We need a small bracket that holds the edge of a folded sheet cover off a steel frame wall. One machine has 14, so 84 a year.

Take the frame wall as datum. The cover's flange, 2 mm sheet, lies square to the wall and starts 12 to 35 mm from it. One M6 x 12 button-head screw comes through the flange 50 mm from the wall; nobody can reach behind to hold a nut. The bracket sits directly behind the flange.

The heaviest cover, with its door, weighs about 40 kg and hangs on six brackets, so each carries about 70 N downward. Allow 500 N square to the flange for someone leaning on it. It is indoors, and the frame is painted after fabrication.

A flat piece of 8 mm S235, 70 x 50, welded on edge to the wall, does the job without a bend. It is laser-cut, then drilled and tapped in a jig.

The thread is in the plate itself, because no nut can be held behind it. After the 2 mm flange, 10 mm of screw is left, so all 8 mm of thread is used.

The lean decides the thickness: 500 N x 50 mm on a section 50 wide and 8 thick gives 25,000/533 = 47 MPa at the wall. The cover's own weight acts along the 50 mm width and hardly counts. Beyond the screw, 20 mm of plate backs the flange. The thread is masked when the frame is painted.

The model, in CadQuery:

```python
"""Cleat."""

import cadquery as cq

CLEAT = (70, 50, 8)
CLEAT_HOLE = 50


cleat = (
    cq.Workplane("XY")
    .box(*CLEAT, centered=(False, True, True))
    .faces(">Z")
    .workplane(origin=(CLEAT_HOLE, 0, 0))
    .hole(6)
)

result = cleat
```
